- Radiates the 2.4 GHz control and video link of a small plastic drone, 25 m in the open.
- Millimetres; x, y from the body's middle, nose toward −y, z from the underside.
- Feed: a 0.7 hole in the circuit board at (−6.2, −25.4). The board lies at z 2.4 to 3.2 and ends at y −27.5.
- Above: the lid's underside, z 7.7.
- In the nose: a camera housing, x ±3, y −38.6 to −35.8, top at z 6.3. The nose's inside ends at y −40.6.
- Snap legs come down at the sides: stay within x ±3 between y −30 and −35.
- It must stand by itself after soldering.
- 50,000 a year, at the lowest cost.

A quarter wave at 2.44 GHz is 300 / 2.44 / 4 = 30.7 mm in free air; with plastic close by, it tunes shorter. I start at 28 mm, with the length to be trimmed on the first samples.

Bent copper wire is cheaper than a bought aerial and keeps its shape at 0.5 mm thick. It solders straight into the hole.

The wire rises at once to z 7.1. That clears the camera by 0.55 mm and the lid by 0.35 mm. It then slants to x 2.2 and runs forward, away from the board's copper, which would spoil its range.

The nose is too short for the whole length in a straight line, so the last 4.8 mm turn across it at y −39.8. All three bends have a 1 mm radius.

CAD program (build123d, mm):

```python
"""Aerial. A quarter wave at 2.4 GHz, which runs out beyond the board's copper, close under the lid."""

from build123d import *

BOARD_Z = 2.4
AERIAL_D, AERIAL_R, AERIAL_Z = 0.5, 1, 7.1
AERIAL = [(-6.2, -25.4, BOARD_Z - 0.3), (-6.2, -25.4, AERIAL_Z), (2.2, -30, AERIAL_Z), (2.2, -39.8, AERIAL_Z), (-2.6, -39.8, AERIAL_Z)]

with BuildPart() as aerial:
    with BuildLine() as path:
        FilletPolyline(*AERIAL, radius=AERIAL_R)
    with BuildSketch(Plane(AERIAL[0])):
        Circle(AERIAL_D / 2)
    sweep(path=path.wire())

result = aerial.part
```
